When a technician releases one of four optical modules, this spring must push it out at least 1 mm; while the module is latched, it holds the latch post against its catch. From the middle of the cage's mouth at board level (y rearwards), the module's back stands at y = 47.2 when latched and 47.5 when pushed home, and reaches up to z = 9.0. Ports are 14 wide, centred at x = ±7.125 and ±21.375. In each, a connector 11.2 wide and 5.4 high ends at y = 47.6. The back wall's inner face is at y = 48.55, the side walls' at x = ±28.375 and the roof's at z = 9.45. Dividers 0.25 thick at x = 0 and ±14.25 can end where this part needs, and can clamp it to the back wall; each has a rear tab below z = 2.8. About 10 to 15 N is wanted on a latched module. Yearly need: 30,000.

Only about 1.3 mm lies between a latched module and the back wall, so a coil spring has no room. Flat leaves that run across the ports, above the connectors, do.

One stamping in 301 spring steel, 0.5 thick, serves all four ports. A bar along the bottom joins two pairs of leaves, each pair rooted at an outer divider. A leaf reaches 2.25 forward, so a latched module presses it back 1.4 and one pushed home 1.7.

Leaves taper from 4.3 to 0.8 to spread the bending. Pushed home, at an estimated 17 N, the root sees 6 x 17 x 10.8 / (4.3 x 0.5²) = 1020 MPa. Full-hard 301 may yield from about 965 MPa, so the strip must be ordered in the harder temper of 1500 MPa tensile strength, with its grain along the bar so that the bends run across it. The roots are relieved with a 1 mm radius, and the bends are four thicknesses.

Slots let the dividers' rear tabs through. The push fades to about 3 N after 1 mm, so release against the connector's grip must be tested.

The model, in CadQuery:

```python
"""Kick-out spring. Two pairs of tapered leaves on a bar, clamped between the dividers and the back wall"""

import math

import cadquery as cq

PORTS = 4
PORT_W = 14
CAGE_L = 48.8
CAGE_T = 0.25
PORT_PITCH = PORT_W + CAGE_T
WALL_X = [(i - PORTS / 2) * PORT_PITCH for i in range(PORTS + 1)]
TAB_W = 2.8
MODULE_L = 45
CATCH_Y = 2.2
KICK_T, KICK_R, KICK_Z, KICK_BAR, KICK_STROKE = 0.5, 2, (0.6, 9.2), 4.4, 1.4
LEAF_KNEE, LEAF_L, LEAF_W, LEAF_TIP_W, LEAF_TOE, LEAF_ROOT_R = 2.6, 13.4, 4.3, 0.8, (2, 0.8), 1  # from the divider that clamps it
KICK_Y = CAGE_L - CAGE_T - KICK_T
LEAF_REACH = KICK_Y - CATCH_Y - MODULE_L + KICK_STROKE


def bent(points, t, r, height):
    """A strip t thick whose middle runs through the points, bending clockwise with inside radius r."""
    angles = [math.atan2(y1 - y0, x1 - x0) for (x0, y0), (x1, y1) in zip(points, points[1:])]
    outer, inner = [], []
    for (x, y), a, b in zip(points, angles[:1] + angles, angles + angles[-1:]):
        d = t / 2 / math.cos((b - a) / 2)
        dx, dy = -d * math.sin((a + b) / 2), d * math.cos((a + b) / 2)
        outer.append((x + dx, y + dy))
        inner.append((x - dx, y - dy))
    strip = cq.Workplane("XY").polyline(outer + inner[::-1]).close().extrude(height)
    for corners, radius in ((outer[1:-1], r + t), (inner[1:-1], r)):
        for x, y in corners:
            strip = strip.edges(cq.selectors.NearestToPointSelector((x, y, height / 2))).fillet(radius)
    return strip


t, (bottom, top), r = KICK_T, KICK_Z, LEAF_ROOT_R
middle, root, half = KICK_Y + t / 2, top - LEAF_W, WALL_X[-1] - CAGE_T
leaf = [(LEAF_KNEE, middle), (LEAF_L - LEAF_TOE[0], middle - LEAF_REACH + LEAF_TOE[1]), (LEAF_L, middle - LEAF_REACH)]
leaves = bent([(-x, y) for x, y in leaf[::-1]] + leaf, t, KICK_R, top - KICK_BAR)

gaps = (  # under a pair of leaves
    cq.Workplane("XZ")
    .polyline([
        (LEAF_KNEE, root - 2 * r),
        (PORT_PITCH, KICK_BAR),
        (PORT_PITCH, top - LEAF_TIP_W),
        (LEAF_L, top - LEAF_TIP_W),
        (LEAF_KNEE, root),
    ])
    .close()
    .extrude(-CAGE_L)
    .union(cq.Workplane("XZ").center(LEAF_KNEE, root - r).circle(r).extrude(-CAGE_L))
    .mirror("YZ", union=True)
)
slots = (
    cq.Workplane("XZ")
    .pushPoints([(x, 0) for x in WALL_X[1:-1]])
    .rect(1.5 * t, 2 * TAB_W)
    .extrude(-CAGE_L)
)

spring = (
    cq.Workplane("XY", origin=(0, middle, bottom))
    .rect(2 * half, t)
    .extrude(KICK_BAR - bottom)
)
for x in WALL_X[1::2]:
    spring = spring.union(leaves.translate((x, 0, KICK_BAR)))
for x in WALL_X[1::2]:
    spring = spring.cut(gaps.translate((x, 0, 0)))

result = spring.cut(slots)
```
